A robot's harness climbs beside its lower arm, outside a gas spring that swings there. This piece carries it.

- Datum: the inboard of two M10 threads in a pad on the arm's rear face. X is forward, Y outward, Z up the arm; sizes in mm.
- Second thread: Y 30.
- The spring sweeps Y 75 to 161; at the pad's height it stays in front of the pad's face.
- Two clamps sit on an outward face at Y 208, centred on X 120, at Z 36 and Z -416. Each has two M6 screws, 76 apart along X.
- An earth wire needs a tie near Y 160, Z -22.
- Pull of 200 N at either clamp, outward.
- The harness sleeve rubs on it. The deburring drum takes 300 mm, and the shop does no hand finishing.
- 400 a year.

The guide has to go round the spring, so it is an L: one leg runs outward behind the spring, the other turns forward outside it. The inner face lies at Y 200, 39 mm clear of the spring.

The forward leg starts 72 mm wide and opens into a plate of 104 x 628 mm that backs both clamps and the sleeve between them. The M6 threads are cut into the sheet. A 9 mm hole takes the earth wire's tie.

The lower clamp loads the sheet most. A 200 N pull there twists the 72 mm root with 200 × 0.416 = 83 N m. In 8 mm sheet that is 58 MPa of shear, which S235 carries easily.

It is laser-cut, folded at 10 mm radius, tapped and painted. Sharp laser-cut edges would wear through the harness sleeve, and at 628 mm the guide doesn't fit the drum, which takes 300. So the blanks are bought with the edges of both faces rounded to at least 1 mm in a brushing machine, before folding. A laser cutter who does this still has to be found, and no guide is made from a sharp blank.

The part in build123d (millimetres):

```python
"""Cable guide. x runs outward from the brief's Y -16, y down the arm from its Z 0, and z forward from its X -8, the sheet's rear face.
The constants give places on the arm: there the brief's datum lies at (-150, 0, 790), and outward is -Y."""

import math
from collections import namedtuple
from build123d import *

Leg = namedtuple("Leg", "corners holes taps", defaults=((), ()))  # a flat of a bent piece; x runs from the bend before it
Bent = namedtuple("Bent", "thickness legs bends")  # bends: (angle, inside radius)
CLEAR = {3: 3.4, 4: 4.5, 5: 5.5, 6: 6.6, 8: 9, 10: 11, 12: 13.5, 16: 17.5}
CENTRE = (0, 0)


def sign(side):
    return 1 if side[0] == "+" else -1


def grid(us, vs):
    return [(u, v) for u in us for v in vs]


def oblong(u0, v0, u1, v1, radius=0):
    return [(u0, v0, radius), (u1, v0, radius), (u1, v1, radius), (u0, v1, radius)]


STAY_SEAT = -150
STAY_AT = 790
STAY_HOLES = grid((-30, 0), (STAY_AT,))
SADDLE_SPAN = 38
STAY = 8
STAY_BEND = 10
EDGE_ROUND = 1  # at least; brushed on the flat blank, since the harness sleeve rubs on its edges
ARM_CLAMPS = grid((-30,), (374, 826))
BOND_TIE = -160  # a hole near the guide's edge takes the tie of the arm's earth wire
GUIDE = Bent(STAY, [
    Leg([(0, -36, 8), (206, -36), (206, 36), (0, 36, 8)], [*((16 - y, 0, CLEAR[10]) for y, _ in STAY_HOLES), (16 - BOND_TIE, 22, CLEAR[8])]),
    Leg([(0, -36), (62, -36, 12), (62, -100, 8), (166, -100, 8), (166, 528, 8), (62, 528, 8), (62, 36, 12), (0, 36)],
        taps=[(x - STAY_SEAT - STAY_BEND + side, STAY_AT - z, 6) for x, z in ARM_CLAMPS for side in (-SADDLE_SPAN, SADDLE_SPAN)]),
], [(90, STAY_BEND)])


def point(side, at, level):
    k = "XYZ".index(side[1])
    return Vector(*at[:k], level, *at[k:])


def plane(side, level=0, at=CENTRE):
    """The work plane that faces that side."""
    return Plane(point(side, at, level), x_dir=point(side, (1, 0), 0), z_dir=point(side, CENTRE, sign(side)))


def closed(bends):
    """The face inside a chain of corners (one point) and arcs (three), joined by lines."""
    edges = []
    for here, following in zip(bends, bends[1:] + bends[:1]):
        if len(here) == 3:
            edges.append(Edge.make_three_point_arc(*here))
        if (following[0] - here[-1]).length > 1e-6:
            edges.append(Edge.make_line(here[-1], following[0]))
    return Face(Wire(edges))


def outline(corners):
    """A polygon of (u, v) or (u, v, corner radius)."""
    points, bends = [Vector(c[0], c[1]) for c in corners], []
    for k, (here, corner) in enumerate(zip(points, corners)):
        if len(corner) < 3 or not corner[2]:
            bends.append([here])
            continue
        back, ahead = (points[k - 1] - here).normalized(), (points[(k + 1) % len(points)] - here).normalized()
        half = math.acos(back.dot(ahead)) / 2
        run, sag = corner[2] / math.tan(half), corner[2] / math.sin(half) - corner[2]
        bends.append([here + back * run, here + (back + ahead).normalized() * sag, here + ahead * run])
    return closed(bends)


def rod(axis, d, start, end, at=CENTRE):
    return Solid.make_cylinder(d / 2, abs(end - start), plane("+" + axis, min(start, end), at))


def leg_length(leg):
    return max(corner[0] for corner in leg.corners)


def leg_root(leg):
    """From where to where a leg hangs on the bend before it."""
    return sorted(corner[1] for corner in leg.corners if corner[0] == 0)


def bend_centre(sheet, angle, radius):
    return radius + sheet.thickness if angle > 0 else -radius


def leg_places(sheet):
    places = [Location()]
    for leg, bend in zip(sheet.legs, sheet.bends):
        centre = bend_centre(sheet, *bend)
        places.append(places[-1] * Pos(leg_length(leg), 0, centre) * Rot(0, -bend[0], 0) * Pos(0, 0, -centre))
    return places


def folded(sheet):
    """Extrudes each leg of a bent piece, and revolves the bend before it."""
    for leg, place, bend in zip(sheet.legs, leg_places(sheet), [None, *sheet.bends]):
        if bend:
            low, high = leg_root(leg)
            hinge = Axis((0, 0, bend_centre(sheet, *bend)), (0, bend[0], 0)).located(place)
            revolve(place * (Plane.YZ * outline(oblong(low, 0, high, sheet.thickness))), hinge, abs(bend[0]))
        extrude(place * outline(leg.corners), sheet.thickness)
        for x, y, d in [*leg.holes, *leg.taps]:
            add(place * rod("Z", d, 0, sheet.thickness, (x, y)), mode=Mode.SUBTRACT)


def rims(piece, sheet):
    """The outline's edges on both faces, without the holes, the bend lines and the edges across the sheet."""
    low, high = leg_root(sheet.legs[1])
    return [edge for edge in piece.edges()
            if len(edge.vertices()) > 1 and all(abs(edge.length - other) > 0.01 for other in (sheet.thickness, high - low))]


sheet = GUIDE

with BuildPart() as piece:
    folded(sheet)
    fillet(rims(piece, sheet), EDGE_ROUND)

result = piece.part
```
